Design the right wing's main spar for a powered wind tunnel model. Datums: the flap hinge line and the model's centreline.

The lines give flat faces 38 mm below and 42 mm above the hinge. The leading edge is 272 mm ahead at the root and 172 mm at 1,936 mm out, where the outer wing begins, which ends at 2,780 mm. Inboard, a block underneath has eight M16 threads, 28, 72, 116 and 160 mm out, at 75 and 175 mm ahead, and 16 mm pins 30 and 172 mm out, at 125 mm.

Three flaps are centred 862, 1,282 and 1,702 mm out. Each has a 62 mm servo lying 86 mm ahead at hinge height, and two brackets 157 mm either side, with M5 screws 47.5 and 124.5 mm ahead. Fifteen leads run inboard. Lift is 5 kN, about 1.4 m out. Add three pressure taps 590 mm out. One piece.

Each flap's outboard bracket also has 5 mm pins 55 and 117 mm ahead, and each flap a connector block with M4 screws 34 and 106 mm inboard of its centre, 72 mm ahead. A pressure scanner hangs from M4 screws 438 and 502 mm out, 82 mm ahead; twelve tubes reach it from the outer wing, crossing the joint 62 mm ahead and 10 mm above the hinge. The root fairing sits on 12 mm dowels 415 and 607 mm out, 27 mm above the hinge. Covers 3 mm thick close the channel from 380 mm outward, and 4 mm wiper strips lie flush in the top along the flaps, all on M3 screws.

Lift bends the root by 5 kN × 1.4 m = 7 kN m. Shared among eight M16 bolts, that puts about 13 kN on the outermost. The spar is milled from one 7075 billet, so no joint lies between the root and the last flap.

Its nose stays solid and takes the bending. Behind it, a channel open below holds servos, brackets and leads, with at most 24 mm of metal above, thinning forward to 7 mm at the outer end. The servo pockets go deeper, leaving 10 mm at the rear and, in the outermost, only 4 mm at the front. Because the channel opens below, only the taps pierce its roof.

At 1,936 mm a tongue 70 mm long, 84 mm wide and 30 mm thick forms a half lap with the outer panel, held by four M8 screws. Even 1.8 kN acting 0.42 m further out gives 0.76 kN m, or about 76 MPa where the first two screw holes leave 66 mm of its width. Bolt heads sink from above, and two reamed holes set the wing's angle.

The model, in build123d:

```python
"""Right wing."""

from build123d import *

X, Y, Z = Vector(1, 0, 0), Vector(0, 1, 0), Vector(0, 0, 1)
SIDES = (1, -1)
CUT = Mode.SUBTRACT
THREAD_PITCH = {3: 0.5, 4: 0.7, 5: 0.8, 6: 1, 8: 1.25, 10: 1.5, 12: 1.75, 16: 2, 20: 2.5, 22: 1.5}
CLEARANCE = {3: 3.4, 4: 4.5, 5: 5.5, 6: 6.6, 8: 9, 10: 11, 12: 13.5, 16: 17.5, 20: 22}
CAP_HEAD = {3: 5.5, 4: 7, 5: 8.5, 6: 10, 8: 13, 10: 16, 12: 18, 16: 24, 20: 30}
FAN_PITCH = 140
BAY = 3 * FAN_PITCH
WING_BAYS = [862 + BAY * k for k in range(3)]
NOTCHES = [(-165, -133, 34, 20), (-98, -42, 48, 20), (145, 165, 34, 20), (184, 198, 36, 10)]  # of the flap's notches: x from, x to, aft end, roof; the spar shares only the x values of the first two
SERVO_Y = -86
BRACKET_X = 151
BRACKET_T = 12
BRACKET_SCREWS = [(-124.5, 6), (-47.5, -19)]
BRACKET_DOWELS_Y = [SERVO_Y + 31 * s for s in SIDES]
LOWER_Z, UPPER_Z, LE_Z, CREST_Y, SPAR_Y = -38, 42, -14, -60, -41
ROOT_X, CANARD_END, WING_END = 2, 1262, 1936
TIP_LE, ROOT_LE = -172, -272
CANARD_SEAMS, WING_SEAMS, SEAM_R, SEAM_DEPTH = range(670, CANARD_END, 290), range(670, WING_END, 295), 3, 0.5
CHANNEL_Y = (-141, -54)
CHANNEL_Z = 18
WING_CHANNEL_X = 205
COVER_Y = -152
COVER_T = 3
WING_COVER_X = 380
COVER_SCREW_Y = (-146, -47.5)
COVER_SCREWS = [(115 * s, y) for s in SIDES for y in COVER_SCREW_Y]
WIPER_T = 4
WIPER_SCREWS = [(115 * s, -50) for s in SIDES]
WING_BOLTS, WING_DOWELS, WING_BOLT_SEAT = [(28 + 44 * k, y) for k in range(4) for y in (-75, -175)], [(30, -125), (172, -125)], 12
TONGUE_L, TONGUE_Y, TONGUE_Z = 70, (-140, -56), -8
TONGUE_SCREWS = [(WING_END + x, y) for x in (18, 52) for y in (-118, -78)]
TAP_BRANCH_Y = -27
TAP_D = 2
TAPS_Y = (-112, -92, -72)
WING_TAPS_X = 590
TUBE_WAY = [(1984, TAP_BRANCH_Y, -31), (WING_END, -62, 10), (1903, -62, 10)]
TUBE_WAY_D = 8
FAIRING_DOWEL_Z = 27
LEADS_X = (-88, -70, -52)
BAY_PLUG_Y = -72
WING_SCANNER_AT = (470, -82)
UNITS = {  # width, length over the ears, height
    "Fan controller": (56, 130, 36), "Fuse hub": (44, 160, 36), "Servo drive": (50, 100, 32), "Real-time controller": (130, 280, 85),
    "Data unit": (120, 220, 70), "Pressure scanner": (44, 76, 28), "Inclinometer": (50, 90, 30), "Bay connector": (16, 84, 32),
    "Discharge resistor": (96, 110, 18), "Terminal box": (110, 174, 290)}


def at_x(x):
    """Sketch plane (y, z), extruded toward +x."""
    return Plane.YZ.offset(x)


def at_z(z):
    return Plane.XY.offset(z)


def outline(corners):
    """A face through corners (u, v) or (u, v, radius)."""
    face = Face(Wire.make_polygon([c[:2] for c in corners]))
    for u, v, radius in (c for c in corners if len(c) == 3):
        face = face.fillet_2d(radius, [face.vertices().sort_by_distance((u, v, 0))[0]])
    return face


def rectangle(u0, u1, v0, v1, radius=0):
    return [(u, v, radius) if radius else (u, v) for u, v in ((u0, v0), (u1, v0), (u1, v1), (u0, v1))]


def slab(plane, corners, thickness, mode=Mode.ADD):
    face = corners if isinstance(corners, Face) else outline(corners)
    extrude(plane * face, amount=thickness, dir=plane.z_dir, mode=mode)


def block(x0, x1, y0, y1, z0, z1, radius=0, mode=Mode.ADD):
    slab(at_z(z0), rectangle(x0, x1, y0, y1, radius), z1 - z0, mode)


def bosses(points, along, diameter, length, mode=Mode.ADD):
    with Locations([Plane(p, z_dir=along) for p in points]):
        Cylinder(diameter / 2, length, align=(Align.CENTER, Align.CENTER, Align.MIN), mode=mode)


def holes(points, along, diameter, depth):
    bosses(points, along, diameter, depth, CUT)


def tapped(points, along, size, depth):
    """Blind threads, with the tap drill's run-out under them."""
    holes(points, along, size, depth)
    holes(points, along, size - THREAD_PITCH[size], depth + 2 * THREAD_PITCH[size])


def countersunk(points, along, size, depth):
    """Clearance holes with the seat of an ISO 10642 head."""
    holes(points, along, CLEARANCE[size], depth)
    with Locations([Plane(Vector(p) - along, z_dir=along) for p in points]):
        Cone(1.12 * size + 1, size / 2, 0.62 * size + 1, align=(Align.CENTER, Align.CENTER, Align.MIN), mode=CUT)


def spot(frame, point):
    return (frame * Pos(point)).position


BAY_CONNECTOR = Pos(LEADS_X[1], BAY_PLUG_Y, CHANNEL_Z) * Rot(180, 0, 90)


def quarter(start, corner, end):
    """A quarter ellipse that leaves start, and reaches end, along the lines to corner."""
    start, corner, end = Vector(start), Vector(corner), Vector(end)
    return Edge.make_bezier(start, start + (corner - start) * 0.55, end + (corner - end) * 0.55, end)


def upper_nose(nose):
    return quarter((nose, LE_Z), (nose, UPPER_Z), (CREST_Y, UPPER_Z))


def wing_nose(x):
    return ROOT_LE + (TIP_LE - ROOT_LE) * (x - ROOT_X) / (WING_END - ROOT_X)


def nose_seams(side, swept):
    """The paths of the ball that leaves the seams across a leading edge. They are engraved in a spar of one piece."""
    paths = []
    for x in WING_SEAMS if swept else CANARD_SEAMS:
        curve = at_x(side * x) * upper_nose(wing_nose(x) if swept else TIP_LE)
        paths.append(Edge.make_spline([curve @ (k / 20) + (curve % (k / 20)).cross(-X) * (SEAM_R + SEAM_DEPTH * (-1 if k % 20 else 1)) for k in range(21)]))
    return paths


def cut_seams(paths):
    for path in paths:
        sweep(Face(Wire.make_circle(SEAM_R, Plane(path @ 0, X, path % 0))), path, mode=CUT)


def spar_section(x, nose):
    chin = nose + 0.17 * (CREST_Y - nose)
    back = Wire.make_polygon([(CREST_Y, UPPER_Z), (SPAR_Y, UPPER_Z), (SPAR_Y, LOWER_Z), (chin, LOWER_Z)], close=False)
    return at_x(x) * Face(Wire([quarter((chin, LOWER_Z), (nose, LOWER_Z), (nose, LE_Z)), upper_nose(nose), *back.edges()]))


def root_cover_screws(start, end):
    """Screws of a root cover: into the spar, and into the root fairing."""
    return [(x, y) for x in (start + 25, end - 25) for y in COVER_SCREW_Y], [(x, -15) for x in (start + 45, end - 45)]


def fairing_dowels(side, start, end):
    return [(side * x, SPAR_Y, FAIRING_DOWEL_Z) for x in (start + 35, end - 45)]


def wing_scanner(side):
    """It hangs in the wing's channel, beside the taps."""
    return Pos(side * WING_SCANNER_AT[0], WING_SCANNER_AT[1], CHANNEL_Z) * Rot(180, 0, 90)


def spar_features(side, bays, channel_x, cover_x, taps_x):
    """Cable channel, servo pockets, notches, rebates and pressure taps. Every bay is alike on both sides."""
    inner, outer = bays[0] - BAY / 2, bays[-1] + BAY / 2
    block(side * channel_x, side * (outer - 4), *CHANNEL_Y, LOWER_Z, CHANNEL_Z, 10.5, CUT)
    block(side * (cover_x - 12), side * (outer + 12), COVER_Y - 0.2, 0, LOWER_Z, LOWER_Z + COVER_T, 10.5, CUT)
    block(side * (inner - 12), side * (outer + 12), CREST_Y + 0.5, 0, UPPER_Z - WIPER_T, UPPER_Z + 1, 10.5, CUT)
    middles = [side * x for x in bays]
    for x in middles:
        block(x - 2, x + 180, SERVO_Y - 26, SERVO_Y + 26, 0, 32, 10.5, CUT)
        for x0, x1 in (NOTCHES[0][:2], NOTCHES[1][:2], (145, 168), (179, 202)):
            block(x + x0, x + x1, CHANNEL_Y[1] - 12, 0, LOWER_Z, CHANNEL_Z, mode=CUT)
    tapped([(x + s * (BRACKET_X + BRACKET_T / 2), y, CHANNEL_Z) for x in middles for s in SIDES for y, _ in BRACKET_SCREWS], Z, 5, 9.3)
    holes([(x + BRACKET_X + BRACKET_T / 2, y, CHANNEL_Z) for x in middles for y in BRACKET_DOWELS_Y], Z, 5, 7)
    tapped([p + X * x for x in middles for p in ears("Bay connector", BAY_CONNECTOR)], Z, 4, 8)
    holes(fairing_dowels(side, cover_x, inner), -Y, 12, 20)
    holes([(side * taps_x, y, CHANNEL_Z) for y in TAPS_Y], Z, TAP_D, UPPER_Z - CHANNEL_Z)
    screws = [(x + u, y) for x in middles for u, y in COVER_SCREWS] + [(side * x, y) for x, y in root_cover_screws(cover_x, inner)[0]]
    tapped([(x, y, LOWER_Z + COVER_T) for x, y in screws], Z, 3, 8)
    tapped([(x + u, y, UPPER_Z - WIPER_T) for x in middles for u, y in WIPER_SCREWS], -Z, 3, 8)


def root_joint(side, bolts, dowels, size, seat):
    holes([(side * x, y, LOWER_Z) for x, y in bolts], Z, CLEARANCE[size], seat - LOWER_Z)
    holes([(side * x, y, seat) for x, y in bolts], Z, CAP_HEAD[size] + 2, 40)
    holes([(side * x, y, LOWER_Z) for x, y in dowels], Z, size, 22)


def tongue(side, root, length, edges, top, gap=0):
    """The half lap at the end of a wing piece; with a gap, its pocket in the next piece."""
    y0, y1, end = edges[0] - gap, edges[1] + gap, root + length + gap
    corners = [(root - 5, y0 - 13), (root, y0 - 13), (root, y0, 11), (end, y0, 11), (end, y1, 11), (root, y1, 11), (root, y1 + 13), (root - 5, y1 + 13)]
    under = LOWER_Z - (5 if gap else 0)
    slab(at_z(under), [(side * x, *rest) for x, *rest in corners], top - under, CUT if gap else Mode.ADD)


def tube_passage(side, end):
    """Start, way and depth of the hole for the pressure tubes, from the joint's face into the outer panel (0) or the spar (-1)."""
    mouth, to = (Vector(side * x, y, z) for x, y, z in (TUBE_WAY[1], TUBE_WAY[end]))
    way = (to - mouth).normalized()
    return mouth - way * 5, way, (to - mouth).length + 5


def ears(name, at):
    """The screw holes of a bought box that is placed at a location."""
    return [spot(at, (0, s * (UNITS[name][1] / 2 - 6), 0)) for s in SIDES]


side = 1

with BuildPart() as spar:
    loft([spar_section(side * ROOT_X, ROOT_LE), spar_section(side * WING_END, TIP_LE)], ruled=True)
    cut_seams(nose_seams(side, True))
    tongue(side, WING_END, TONGUE_L, TONGUE_Y, TONGUE_Z)
    spar_features(side, WING_BAYS, WING_CHANNEL_X, WING_COVER_X, WING_TAPS_X)
    tapped(ears("Pressure scanner", wing_scanner(side)), Z, 4, 8)
    mouth, way, depth = tube_passage(side, -1)
    holes([mouth], way, TUBE_WAY_D, depth)
    root_joint(side, WING_BOLTS, WING_DOWELS, 16, WING_BOLT_SEAT)
    countersunk([(side * x, y, LOWER_Z) for x, y in TONGUE_SCREWS], Z, 8, TONGUE_Z - LOWER_Z)

result = spar.part
```
